A wall barometer senses air pressure with a flat evacuated capsule. Two of these pieces, joined rim to rim, form it. Heights are from the joint plane, with the capsule under normal air pressure.

- Over a change of 81 hPa the capsule's thickness at the centre must change by 0.14 to 0.19 mm, with no other spring to help.
- It carries full atmospheric pressure on one side and vacuum on the other, for ten years without leaking.
- At the centre, 0.45 mm high, one piece takes the 6 mm flange of an adjusting screw, which must sit centred and be joined tightly. The other carries a lever's nose with under 2 N.
- Room: 49 mm across. The lever's floor passes 0.8 mm above the joint plane out to 5.7 mm from the axis, and its rails 1.65 mm above it further out.
- 100,000 a year.

The piece has to be both wall and measuring spring, so it is spring-hard phosphor bronze, which also solders and welds. It is blanked from 0.25 mm foil, pressed and stress relieved.

At 48 mm across, the air pushes on it with 1,810 mm² x 0.101 MPa = 183 N. Three ring-shaped crests, 5.6 mm apart and about 0.7 mm deep after rounding, let the middle move while the sheet stays thin. Their 2 mm radii keep the pressing gentle on hard foil. The crests stay about 1.2 mm high, below the lever's rails.

The rim ends in a flat ring about 1 mm wide, so two pieces meet face to face for an electron-beam weld in vacuum. In the centre, a dish 6.2 mm across and 0.15 mm deep locates the 6 mm flange for soldering.

The shape is drawn as the air leaves it. It is pressed higher, by about 0.8 mm in the middle. That figure and the stroke are estimates to be tested.

The part in FreeCAD (millimetres):

```python
"""Diaphragm."""

import FreeCAD as App
import Part
from FreeCAD import Vector
from math import atan2, copysign, cos, pi, sin, tan

PLAY = 0.1
CAPSULE_R = 24
FOIL = 0.25
CENTRE_H = 0.45
DISH_H, FLAT_R, WAVE, CREST, TROUGH = 0.15, 6, 2.8, 1.3, 0.4  # the dish in the middle centres the adjusting screw's flange
WAVE_RADII = [0.3, 0.55, *[2] * 6, 1]
ZERO_FLANGE = (6, 0.3)


def diaphragm_line(crown=0):
    land, dish = CENTRE_H + DISH_H, ZERO_FLANGE[0] / 2 + PLAY
    middle = [(0, CENTRE_H + crown), (dish, CENTRE_H + crown), (dish + 2 * DISH_H, land + crown)]
    waves = [land, CREST, TROUGH, CREST, TROUGH, CREST, FOIL]
    return [*middle, *[(FLAT_R + WAVE * i, z + crown * cos(pi * i / 12) ** 2) for i, z in enumerate(waves)], (CAPSULE_R, FOIL)]


def bend_arcs(line, depth=0):
    """Start, middle and end of the arc at each bend, at a depth below the foil's top."""
    arcs = []
    for (x0, z0), (x1, z1), (x2, z2), r in zip(line, line[1:], line[2:], WAVE_RADII):
        a0, a1 = atan2(z1 - z0, x1 - x0), atan2(z2 - z1, x2 - x1)
        side = copysign(1, a1 - a0)  # 1 where the line bends upwards
        t = r * tan(abs(a1 - a0) / 2)
        cx = x1 - t * cos(a0) - side * r * sin(a0)
        cz = z1 - t * sin(a0) + side * r * cos(a0)
        k = side * r + depth
        arcs.append([Vector(cx + k * sin(a), 0, cz - k * cos(a)) for a in (a0, (a0 + a1) / 2, a1)])
    return arcs


crown = 0

line = diaphragm_line(crown)
(x_in, z_in), (x_out, z_out) = line[0], line[-1]

edges = []
point = Vector(x_in, 0, z_in)
for start, middle, end in bend_arcs(line):
    edges.append(Part.LineSegment(point, start).toShape())
    edges.append(Part.Arc(start, middle, end).toShape())
    point = end
rim_top, rim_bottom = Vector(x_out, 0, z_out), Vector(x_out, 0, z_out - FOIL)
edges.append(Part.LineSegment(point, rim_top).toShape())
edges.append(Part.LineSegment(rim_top, rim_bottom).toShape())
point = rim_bottom
for start, middle, end in reversed(bend_arcs(line, FOIL)):
    edges.append(Part.LineSegment(point, end).toShape())
    edges.append(Part.Arc(end, middle, start).toShape())
    point = start
centre_bottom = Vector(x_in, 0, z_in - FOIL)
edges.append(Part.LineSegment(point, centre_bottom).toShape())
edges.append(Part.LineSegment(centre_bottom, Vector(x_in, 0, z_in)).toShape())

profile = Part.Face(Part.Wire(edges))

result = profile.revolve(Vector(0, 0, 0), Vector(0, 0, 1), 360)
Part.show(result)
```
